The lower end of a servo's output shaft needs a bearing that also takes the shaft's thrust. All heights are from the top face of the nylon deck it sits in.

- Deck: hole 3.0 mm; at the top a recess 4.2 mm wide and 0.4 mm deep. A sensor's pilot fills the hole from 2.7 mm down.
- Shaft stem: 1.23 mm, hardened and ground, widening from 1.75 mm up.
- A gear turning on the stem above must rest at 1.55 mm. Its flat underside there has a 1.4 mm bore and lies in a recess 2.1 mm wide.
- Another gear, 9.84 mm across, turns about an axis 6.0 mm away, between 0.15 and 1.05 mm up. Do not touch it.

Someone leaning on the shaft puts 40 N down through the resting gear, which runs at up to 1,170 rpm with grease. Annual need: 50,000.

The tight spot is beside the neighbouring gear: its rim passes 1.08 mm from this axis. A nose of 1.9 mm diameter clears it by 0.13 mm and still leaves a wall of 0.32 mm round the bore.

The nose ends at 1.55 mm and carries the resting gear on a ring between 1.4 and 1.9 mm, 1.3 mm² in area: 31 MPa under 40 N. A 4.0 x 0.4 mm flange spreads that push over 5.5 mm² of nylon, about 7 MPa, and lies flush in the recess.

Brass C360 runs well on hardened steel. It is turned with all its faces in one holding, and the 1.25 mm bore is then reamed in a jig. The bore runs the full 3.95 mm, with 0.02 mm of play. The body is 3.03 mm for a press fit and ends 2.4 mm down, short of the sensor.

CAD program (CadQuery, mm):

```python
"""Deck bush. Lower bearing of the output. Its nose reaches past the first wheel to the second gear, and its flange leads a push on the shaft into the deck.

z = 0 is the middle of the deck's thickness, 0.6 mm below its top face."""

import cadquery as cq

SECOND_Z = 1.9
THRUST_GAP = 0.05
DECK_BUSH_BORE = 1.25
LEAD_IN = 0.3
DECK_T = 1.2
DECK_TOP = DECK_T / 2
DECK_SEAT_D, DECK_BUSH_PRESS, DECK_BUSH_Z = 3.0, 0.03, -1.8
FLANGE_D, FLANGE_T, NOSE_D, NOSE_RECESS_H = 4.0, 0.4, 1.9, 0.3
FLANGE_Z, NOSE_TOP = DECK_TOP - FLANGE_T, SECOND_Z + NOSE_RECESS_H - THRUST_GAP


def section(points):
    """Half a section through the Z axis, from (diameter, z) corners."""
    return cq.Workplane("XZ").polyline([(d / 2, z) for d, z in points]).close()


outer = DECK_SEAT_D + DECK_BUSH_PRESS
bush = section([(DECK_BUSH_BORE, DECK_BUSH_Z), (outer - LEAD_IN, DECK_BUSH_Z), (outer, DECK_BUSH_Z + LEAD_IN), (outer, FLANGE_Z), (FLANGE_D, FLANGE_Z),
                (FLANGE_D, DECK_TOP), (NOSE_D, DECK_TOP), (NOSE_D, NOSE_TOP), (DECK_BUSH_BORE, NOSE_TOP)]).revolve(360, (0, 0, 0), (0, 1, 0))

result = bush
```
